- Keeps a music movement at an even tempo: it lets its shaft speed up to about 3,000 rpm, then brakes it by rubbing in a fixed cup.
- Datum: a 1.6 mm shoulder on the upright steel shaft, z = 0. Above it the shaft is 1.0 mm across for 2.5 mm, then thins to 0.6 mm.
- Cup, acetal, in running position: mouth at z 0, 11.0 mm inside, narrowing to 10.7 mm at its ceiling, z 3.0.
- Drive torque at the shaft: 0.027 N·mm at most, falling to about a quarter as the spring runs down. Speed should stay within 3,000 to 3,500 rpm.
- It must let go when the speed falls, and start from rest without touching.
- Rooms at 10 to 35 °C; 100,000 a year.

The braking has to set in sharply at one speed, so I use weights that swing out against a spring force. In rubber, weights, springs and rubbing faces are a single piece: NBR of 60 Shore A, press moulded to one outline 2.5 mm high.

Two weights, each an arc of 160° from 2.6 to 4.9 mm radius, hang by one end on arms 0.8 mm thick. At rest they stand about 0.5 mm clear of the cup. Each weighs 0.078 g, and at 3,000 rpm pulls with 0.078 g × (314/s)² × 2.7 mm = 0.021 N, which bends the arms until the weights touch. When the speed falls, the arms draw them back. Two opposite weights keep the shaft balanced.

The 0.85 mm bore stretches over the 1.0 mm shaft and grips without glue; the shoulder sets the height.

The touching speed depends on the rubber's stiffness. Five points of hardness may shift it by a tenth, so batches must be tested.

The part in OpenSCAD (millimetres):

```openscad
// Rotor.

$fn = 96;

ROTOR_H = 2.5;
ROTOR_HUB_R = 1.6;
ROTOR_BORE = 0.85;
WEIGHT_R = [2.6, 4.9];
WEIGHT_ARC = 160;
ARM_T = 0.8;

eps = 0.01;

module weight() {
    rotate_extrude(angle = WEIGHT_ARC)
        translate([WEIGHT_R[0], 0])
            square([WEIGHT_R[1] - WEIGHT_R[0], ROTOR_H]);
}

module arm() {
    cube([(WEIGHT_R[0] + WEIGHT_R[1]) / 2, ARM_T, ROTOR_H]);
}

module side() {
    weight();
    arm();
}

module rotor() {
    difference() {
        union() {
            cylinder(r = ROTOR_HUB_R, h = ROTOR_H);
            side();
            rotate([0, 0, 180]) side();
        }
        translate([0, 0, -eps])
            cylinder(d = ROTOR_BORE, h = ROTOR_H + 2 * eps);
    }
}

rotor();
```
